- Closes the head of a hand pipette round its thumb button. Heights are from the point where the seam crosses the axis; the seam rises 8.7° forwards.
- A 0.4 steel guard wraps its edge, rounded R2.8, and covers the outer 3.8 of the top. Outside the guard, the outline at the seam is R14.4 at the back (centred 0.9 behind the axis) and R10 at the nose (22.3 ahead), with R70 flanks. The top, at 8, tilts 3°: R12.6 and R9.6.
- Handle: two side lugs, 10 long, centred 0.5 ahead and 4.2 high, inner faces 11.7 from the mid-plane, each with an eye 7 wide whose upper edge is at 2.1. Under them the handle's wall ends at the seam and reaches in to 11.1 from the axis.
- Guide tube: a Ø18.65 recess from -8.7 to -6.7.
- Button: Ø15, runs 14.5 down from 3.3.
- Radio disc, 23 ahead, top at -0.7, in a pocket about Ø6.26: keep it there.
- No rattle; can be prised off. Steam at 121 °C; 20,000 a year.

It has to snap on without play and still come off, so PP, injection moulded, suits: it bends, and it bears the steam.

Two hooks, 6.6 mm wide, enter the handle's eyes. Their catches slope on the holding side too. The slope wedges under the eye's edge and draws the cover down, and it lets the hook slide out when the cover is prised. Side cores form these undercuts.

The handle's rim rises with the seam to 0.58 at the hooks' front edge. Flat feet at 0.2 would stop the cover 0.38 mm too high there, and the catches would stay above the eyes' edge. So each foot is bevelled towards the front at 8.7° to stay 0.2 mm above the seam, which puts its front edge at 0.78.

The hooks sit near the axis, so the long nose needs its own hold. A hollow post there is about 0.07 mm larger than the disc's pocket and is pressed in. It ends 0.2 mm above the disc, which keeps it in place without loading it.

A bush reaches down round the button. Its Ø18.4 outside sits in the guide tube's recess, so its hole shares the button's axis and clears it all round. The shell is about 1.5 mm thick at the sides and 2 mm in the visible panel, which rises flush with the guard.

The model, in build123d:

```python
"""Top cover."""

from functools import cache
from math import acos, cos, sin
from build123d import *

UP = (Align.CENTER, Align.CENTER, Align.MIN)
Z_BUSH = 208
WEB = 2
LUG_X = -0.5
LUG_Y = 11.75
LUG_W = 10
CATCH_W = 6.6
CATCH_Z = 2.1
TAG_H = 2
TAG_X = -23
POCKET_R = 3.1
SEAM = (14.4, 10, -22.3)
CROWN = (12.6, 9.6, -22)
FLANK_R = 70
BACK_X = 0.9
Z_CHIN = 212
Z_SEAM = 216.7
Z_CROWN = 224.7
SEAM_TILT = 8.7
CROWN_TILT = 3
GUARD_T = 0.4
GUARD_R = 2.8
GUARD_RIM = 3.8
SEAM_PLANE = Plane.XY.rotated((0, SEAM_TILT, 0))
CROWN_PLANE = Plane(Pos(Z=Z_CROWN - Z_SEAM) * Rot(Y=CROWN_TILT))
BUTTON_R = 7.5
BUSH_R = 9.2


def profile(*points, rounds=()):
    """A half section (radius, height) to revolve; rounds are (index of a point, radius)."""
    with BuildSketch(Plane.XZ) as section:
        Polygon(*points, align=None)
        for k, radius in rounds:
            fillet(section.vertices().sort_by_distance((*points[k], 0))[0], radius)
    return section.sketch


def turned(*points, x=0):
    """That half section, turned about an upright axis at x."""
    with BuildPart() as body:
        revolve(profile(*points), Axis.Z)
    return Pos(X=x) * body.part


def outline(plane, size, inset=0.0):
    """The head in plan: a round back and a round nose, joined by two flank arcs."""
    back_r, nose_r, nose_x = size
    span, a, b = BACK_X - nose_x, FLANK_R - back_r, FLANK_R - nose_r
    turn = acos((a * a + span * span - b * b) / (2 * a * span))
    centre = Vector(BACK_X - a * cos(turn), -a * sin(turn))
    p, q = (centre + (Vector(x, 0) - centre).normalized() * (FLANK_R - inset) for x in (BACK_X, nose_x))
    with BuildSketch(plane) as plan:
        with BuildLine():
            ThreePointArc(p, (BACK_X + back_r - inset, 0), (p.X, -p.Y))
            RadiusArc((p.X, -p.Y), (q.X, -q.Y), FLANK_R - inset)
            ThreePointArc((q.X, -q.Y), (nose_x - nose_r + inset, 0), q)
            RadiusArc(q, p, FLANK_R - inset)
        make_face()
    return plan.sketch


@cache
def hood(inset=0.0, play=0.0):
    """The head above the seam, with its origin in the seam. Play narrows its sides only."""
    with BuildPart() as body:
        loft([outline(SEAM_PLANE, SEAM, inset + play), outline(CROWN_PLANE.offset(-inset), CROWN, inset + play)], ruled=True)
        fillet(body.faces().sort_by(Axis.Z)[-1].edges(), max(GUARD_R - inset, 0.6))
    return body.part


foot, tag, top = Z_BUSH + 0.5 - Z_SEAM, Z_CHIN + WEB + TAG_H + 0.2 - Z_SEAM, Z_CROWN - Z_SEAM
with BuildPart() as cover:
    add(hood(GUARD_T + 0.01, 0.14))
    extrude(outline(CROWN_PLANE.offset(-1), CROWN, GUARD_RIM + 0.1), 1, dir=(0, 0, 1))
    add(hood(WEB), mode=Mode.SUBTRACT)
    split(bisect_by=Plane.YZ.offset(hood().bounding_box().min.X + 0.9))  # flat for the gate
    with Locations((LUG_X, 0, -2)):  # the skirt gives way to the handle's lugs
        Box(LUG_W + 0.4, 40, top - WEB + 2, align=UP, mode=Mode.SUBTRACT)
    with BuildSketch(Plane.YZ.offset(LUG_X)):  # two hooks, whose sloped catches draw the cover down and let it be prised off
        y = LUG_Y - 0.1
        Polygon((y - 1.15, 0.2), (y, 0.2), (y + 0.6, CATCH_Z - 0.6), (y + 0.6, CATCH_Z - 0.25), (y - 0.2, CATCH_Z + 0.2), (y - 0.2, top - WEB + 0.4),
                (y - 1.45, top - WEB + 0.4), align=None)
        mirror(about=Plane.YZ)
    extrude(amount=CATCH_W / 2, both=True)
    with Locations(SEAM_PLANE.offset(0.2).location):  # bevels the hooks' feet along the seam, clear of the handle's rim
        Box(CATCH_W + 2, 40, 2, align=(Align.CENTER, Align.CENTER, Align.MAX), mode=Mode.SUBTRACT)
    # the button's bush, centred in the guide tube, and a post that is pressed into the tag's pocket and holds the nose down
    revolve(profile((0, foot), (BUSH_R - 0.3, foot), (BUSH_R, foot + 0.4), (BUSH_R + 0.17, top - 1.2), (0, top - 1.2)), Axis.Z)
    r = POCKET_R + 0.065
    add(turned((r - 1.1, tag), (r - 0.25, tag), (r, tag + 0.5), (r + 0.08, top), (r - 1.22, top), x=TAG_X))
    revolve(profile((0, foot), (BUTTON_R + 0.38, foot), (BUTTON_R + 0.2, top + 1), (0, top + 1)), Axis.Z, mode=Mode.SUBTRACT)

result = cover.part
```
